Wanted: the gear on the lift screw of a patient couch, 12 a year. A geared motor stands beside the screw, with 150 mm between their axes because a frame plate lies between them, and must turn it at equal speed, up to 240 rpm. The gear on the motor will be cut with the same teeth. The screw's end is 14 mm in diameter and 31 mm long, with a 5 mm key 26 mm long. The motor can put 12 N·m on the gear continuously and 24 N·m at peak, always in the same direction, since the patient's weight rests on it. If the gear slips, the patient drops. It runs greased, indoors.

Equal speed at 150 mm between axes means two wheels of 150 mm pitch diameter, and module 3 with 50 teeth gives exactly that.

The teeth have an easy life: 24 / 0.075 = 320 N at peak, on a face 20 mm wide. That is under 15 MPa at the root. The weight keeps the same flanks in contact, so the 0.24 mm of backlash between the two gears is never felt.

The key is the part to watch. At peak it carries 24 / 0.007 = 3.4 kN, which over 26 × 2 mm is 66 MPa, safe in 42CrMo4. A hub 12 mm long and 41 mm in diameter brings the bore to 32 mm, so the whole key is covered. An M6 set screw through the hub presses on the key and keeps the gear from creeping along the shaft.

The blank is turned, hobbed and broached, which needs no special tooling at this volume.

CAD program (CadQuery, mm):

```python
"""Lift gear."""

import math
import cadquery as cq


def polar(r, angle):
    return r * math.cos(math.radians(angle)), r * math.sin(math.radians(angle))


DRIVE_END_D = 14
LIFT_GEAR = (3, 50)  # module, teeth
KEYS = {14: (5, 2.3), 22: (6, 2.8), 32: (10, 3.3), 65: (18, 4.4)}  # DIN 6885: width, depth in the hub


def wheel_outline(gear, z):
    """Outline of involute teeth at 20 degrees, at height z; tooth 0 is centred on the first axis. Each gap's arc runs from the foot of one tooth to the next."""
    module, teeth = gear
    backlash = 0.04 * module
    pitch_r, step = module * teeth / 2, 360 / teeth
    base_r, root_r, tip_r = pitch_r * math.cos(math.radians(20)), pitch_r - 1.25 * module, pitch_r + module

    def involute(r):
        a = math.acos(min(base_r / r, 1))
        return math.degrees(math.tan(a) - a)

    def half(r):
        return step / 4 - math.degrees(backlash / 2 / pitch_r) + involute(pitch_r) - involute(r)

    # Below the involute lies the fillet that the hob's rounded corner rolls out.
    nose = 0.2 * module
    deep = pitch_r - root_r - nose
    corner = math.pi * module / 4 - deep * math.tan(math.radians(20)) - nose / math.cos(math.radians(20)) + backlash / 2
    rolled = []
    for lean in (0, 20, 40, 55, 64, 70):
        down, aside = polar(deep / math.cos(math.radians(lean)) + nose, lean)
        travel = deep * math.tan(math.radians(lean))
        rolled.append((math.hypot(pitch_r - down, aside), step / 2 - math.degrees((corner - travel) / pitch_r + math.atan2(aside, pitch_r - down))))
    low = rolled[-1][0]
    rolled[-1] = low, half(low)
    foot = rolled[0][1]
    flank = [(r, half(r)) for r in (low + (tip_r - low) * k for k in (0, 0.1, 0.3, 0.6, 1))]

    outline = cq.Workplane("XY", origin=(0, 0, z)).moveTo(*polar(root_r, -foot))
    for k in range(teeth):
        mid = k * step
        outline = (
            outline
            .spline([polar(r, mid - a) for r, a in rolled[1:]], includeCurrent=True)
            .spline([polar(r, mid - a) for r, a in flank[1:]], includeCurrent=True)
            .threePointArc(polar(tip_r, mid), polar(tip_r, mid + half(tip_r)))
            .spline([polar(r, mid + a) for r, a in flank[-2::-1]], includeCurrent=True)
            .spline([polar(r, mid + a) for r, a in rolled[-2::-1]], includeCurrent=True)
            .threePointArc(polar(root_r, mid + step / 2), polar(root_r, mid + step - foot))
        )
    return outline.close()


def keyed_bore(d, length):
    """A bore with its DIN 6885 keyway along the first axis."""
    width, deep = KEYS[d]
    keyway = cq.Workplane("XY").box(d / 2 + deep, width, length, centered=(False, True, False))
    return cq.Workplane("XY").circle(d / 2).extrude(length).union(keyway)


def wheel(gear, face, hub, hub_l, bore, screw):
    """A spur gear with its hub downward, a keyway and a set screw over the key."""
    screw_hole = (
        cq.Workplane("YZ", origin=(hub / 2, 0, hub_l / 2))
        .circle(screw / 2)
        .extrude(-((hub - bore) / 2 + 1))
    )
    return (
        wheel_outline(gear, hub_l)
        .extrude(face)
        .union(cq.Workplane("XY").circle(hub / 2).extrude(hub_l))
        .cut(keyed_bore(bore, hub_l + face))
        .cut(screw_hole)
    )


result = wheel(LIFT_GEAR, face=20, hub=41, hub_l=12, bore=DRIVE_END_D, screw=6)
```
